Wanted: the rotor that carries three loose blades under a robotic mower. z = 0 is the blades' lower face, z up, in mm. It spins at 2,900 rpm.

The blades pivot on a circle of radius 55, 120° apart, and reach out to 80. Each hangs on a screw with a 6 mm shoulder, 1.2 long, and an M4 thread, and pulls outward with 14 N. The threads must survive many blade changes.

Above, a hub's flat face lies at z 9. It has a 10 mm spigot, 2.5 long, and three M4 threads on a circle of 20, midway between the blades. A 32 mm steel plate, 1.5 thick, clamps you from below; its screw heads are 3.1 high. A fixed shield lies at z 16. From it hangs a ring of radius 26.5 to 28.9, down to z 11, which should help keep grass from the shaft.

Stones and roots will hit it. 30,000 a year.

Hits matter more than spin here. At the rim the speed is 19 m/s, which stresses the material by only about 0.5 MPa. PA6-GF30 is tough and light, and a light disc stops sooner. I mould it 3 mm thick and 126 mm across, so that 17 mm of each blade stands out beyond its edge.

The disc is dished. Its middle lies 4.8 mm higher than its rim, so the clamp plate and its screw heads end above the blades' plane and don't drag in the stubble. The dish also stiffens it.

At each pivot an 11 mm boss rises from the rim, with a 5 mm hole for a threaded metal insert, because plastic threads wouldn't last through many blade changes. The insert sits flush with the rim's flat underside at z 1.2, so that the shoulder seats on metal. Round the hole it covers only 0.5 mm of plastic, which would creep and let the screw work loose.

On top, a ring just outside the shield's ring reaches 2.5 mm above its lower edge. Clippings have to turn twice to reach the shaft.

The feet of the bosses and the ring have a 1 mm radius. Sharp corners there wouldn't do for a disc that gets hit, because glass-filled nylon cracks from those first.

The part in CadQuery (millimetres):

```python
"""Cutting disc."""

import math
import cadquery as cq

WALL = 3.0
FINE = 0.6  # draft of the bosses, in degrees
HUB_Z = 9
HUB_SPIGOT = 10
HUB_PCD = 20
DISC_R = 63
PIVOT_R = 55
SHOULDER_H = 1.2
ROOT = 1.0  # radius at the feet of the bosses and the ring


def disc_section(lift=0.0):
    return [(0, HUB_Z - WALL + lift), (22, HUB_Z - WALL + lift), (44, SHOULDER_H + lift), (DISC_R, SHOULDER_H + lift)]


corners = [*disc_section(), *disc_section(WALL)[::-1]]
section = (
    cq.Sketch()
    .polygon([*corners, corners[0]])
    .vertices(cq.selectors.BoxSelector((20, 0, -1), (46, 10, 1)))
    .fillet(20)
)
disc = cq.Workplane("XZ").placeSketch(section).revolve(360, (0, 0, 0), (0, 1, 0))

ring = (
    cq.Workplane("XZ")
    .polyline([(30.4, 5.5), (32.6, 5.5), (32.4, 13.5), (30.6, 13.5)])
    .close()
    .revolve(360, (0, 0, 0), (0, 1, 0))
)

boss_h = HUB_Z - SHOULDER_H - 1
boss = cq.Solid.makeCone(11 / 2, 11 / 2 - boss_h * math.tan(math.radians(FINE)), boss_h)
bosses = (
    cq.Workplane("XY", origin=(0, 0, SHOULDER_H + 1))
    .polarArray(PIVOT_R, 0, 360, 3)
    .eachpoint(lambda loc: boss.moved(loc))
)
disc = disc.union(ring).union(bosses)

# the feet are circles below the bosses' tops: under 6 in radius at the bosses, 30 to 33 at the ring
disc = (
    disc.edges()
    .filter(
        lambda e: e.geomType() == "CIRCLE"
        and e.Center().z < HUB_Z - 1
        and (e.radius() < 6 or 30 < e.radius() < 33)
    )
    .fillet(ROOT)
)

holes = (
    cq.Workplane("XY")
    .circle((HUB_SPIGOT + 0.1) / 2)
    .polarArray(HUB_PCD / 2, 60, 360, 3)
    .circle(4.3 / 2)
    .polarArray(PIVOT_R, 0, 360, 3)
    .circle(5 / 2)
    .extrude(10)
)

result = disc.cut(holes)
```
